Users of our welding station want to hang a camera or a lamp on the boom, and we don't want them drilling the boom itself. Please design a small mounting piece that they may drill and tap as they like, and that we can replace.

It sits on the boom's upright side wall, 8 mm steel. The wall has four M8 threads, 80 mm apart along the boom and 44 mm apart in height; their middle is the datum. The hung device weighs up to 5 kg, with its centre up to 200 mm out from the wall. The boom swings at 30°/s. Spatter and dust reach it. One goes on each side of the boom, 120 a year.

What the user needs is a field of steel thick enough to hold a thread. I make it a flat plate of 8 mm S355, which gives an M6 screw eight full turns.

It measures 110 x 72 mm with 4 mm corners. Four 9 mm holes match the wall's threads and leave at least 9.5 mm to the edge. Flat on the wall, the plate would leave no room for a screw's end: one that reached more than 8 mm into it would press on the boom and leave the device loose. So a heavy washer DIN 7349, 21 mm wide and 4 mm thick, goes between plate and wall at each hole. The bolts are M8 x 20, which pass through 12 mm of plate and washer and fill the wall's 8 mm of thread. Between the two columns of washers, 59 mm stays free for the user's own holes.

The user's screws may reach 11 mm in from the plate's face, which leaves 1 mm to the wall; one that reaches more than 12 mm still presses on the boom. A drill that breaks through would cross the 4 mm gap and mark the boom, so the user must take the plate off to drill and tap it. Both rules go into the station's manual.

The load is small: 5 x 9.81 x 0.2 = 9.8 N·m. The plate tips about the lower washers, whose centres lie 44 mm below the upper screws, so each of these takes 9.8 / 0.044 / 2 = 111 N.

The plate is laser cut, tumbled to break its edges and powder coated.

The model, in CadQuery:

```python
"""Boom side plate."""

import cadquery as cq

CLEAR = {3: 3.4, 4: 4.5, 5: 5.5, 6: 6.6, 8: 9, 10: 11, 12: 13.5, 16: 17.5, 20: 22}
BOOM_PLATE_SCREWS = [(x, y) for x in (-40, 40) for y in (-22, 22)]

# A washer 4 thick behind each hole holds it off the boom's wall
result = (
    cq.Workplane("XY")
    .box(110, 72, 8, centered=(True, True, False))
    .edges("|Z")
    .fillet(4)
    .faces(">Z")
    .workplane(origin=(0, 0, 8))
    .pushPoints(BOOM_PLATE_SCREWS)
    .hole(CLEAR[8])
)
```
